Each leg of a robot's steel table ends in a foot that is anchored to a concrete floor. Measure from the leg's centre, with x pointing outward.

- The leg is a 60 mm square tube, welded on top of the foot.
- Two M12 wedge anchors hold each foot. The installer drills through the foot once the table stands in place, with the drill upright.
- The table top overhead reaches to x = 34 mm.
- The allowed floor area ends at x = 195 mm, and 95 mm to either side.
- When the arm brakes hard, the floor must hold each foot down with 3.6 kN.
- Hands and cables pass close by, so edges must be harmless.
- Volume: 4,000 a year.

The upright drill decides the layout. With the anchors at x = 120 mm, they stand 86 mm outside the table top, which leaves room for the machine. They are 70 mm apart, in 14 mm holes. The plate runs from x = −45 to 150 mm and is 120 mm wide, so it stays inside the floor area.

That distance makes a lever of 90 mm from the leg's face. 3.6 kN × 90 mm = 324 N m; on a section 120 × 12 mm (2,880 mm³) this is 113 MPa. Even if only the 60 mm behind the leg worked, it would be 225 MPa, under the 235 of S235. Hence 12 mm.

A flat shape with two holes is laser cut in one pass. The corners are rounded by 4 mm, and tumbling takes the burr off the edges before welding and paint.

CAD program (OpenSCAD, mm):

```openscad
// Table foot.

$fn = 96;

foot_thick = 12;
foot_plate = [-45, 150, -60, 60, 4];  // u0, u1, v0, v1, corner radius
anchors = [for (u = [120], v = [-35, 35]) [u, v]];
anchor_hole = 14;
eps = 0.01;

module rect(u0, u1, v0, v1, r) {
    translate([u0 + r, v0 + r])
        offset(r = r)
            square([u1 - u0 - 2 * r, v1 - v0 - 2 * r]);
}

difference() {
    linear_extrude(foot_thick)
        rect(foot_plate[0], foot_plate[1], foot_plate[2], foot_plate[3], foot_plate[4]);

    for (p = anchors)
        translate([p[0], p[1], -eps])
            cylinder(d = anchor_hole, h = foot_thick + 2 * eps);
}
```
